An oven door's latch hooks behind an adjustable strike plate. We need the fixed part that holds this plate to the front frame, which is 2 mm stainless sheet.

Datum: the frame's front face, the door's latch-side edge, and the height of the latch's pivot. The strike is a 5 mm upright plate, square to the frame, with its near face 11 mm outside the door's edge. Two M6 x 12 bolts with 1.6 mm washers go through slots in it, 24 mm in front of the frame, at heights 12 and 38. They come from the side away from the door, and no nut can be reached behind.

The door swings past and needs at least 3 mm. When shut, the latch pulls the strike straight forward with 200 N. Steam and wet cloths reach it. One per oven, 400 a year.

There are 11 mm between door and strike. A 6 mm plate on edge, flush against the strike, leaves the door 5 mm.

The plate is its own nut. Two tapped M6 holes, 26 mm apart, take the bolts, which have 12 - 5 - 1.6 = 5.4 mm left for the thread. They end inside the plate, so nothing sticks out toward the door.

I make it of 304, laser cut and tapped, since it is welded to a stainless frame and gets wet. It is 50 mm high, which gives a long weld and 12 mm of metal beyond each hole's centre. It stands 38 mm out from the frame, 14 mm past the bolts. The two front corners are cut off by 4 mm, because hands and cloths pass there.

The pull is light for this section: 200 N on 50 x 6 mm is under 1 MPa, and the strike's offsets, sideways and in height, add less than 6 MPa of bending.

The model, in OpenSCAD:

```openscad
/*
Strike lug.

Origin on the frame's front face, at the height of the latch's pivot and on the strike's near face,
11 mm outside the door's edge; -x points forward from the frame, -y toward the door and z up.
*/

$fn = 96;

HINGE_T = 6;
STRIKE_H = 50;
STRIKE_BOLTS = [[-24, 12], [-24, 38]];

rotate([90, 0, 0])
    linear_extrude(HINGE_T)
        difference() {
            polygon([[0, 0], [0, STRIKE_H], [-34, STRIKE_H], [-38, STRIKE_H - 4], [-38, 4], [-34, 0]]);
            for (p = STRIKE_BOLTS)
                translate(p) circle(d = 6);
        }
```
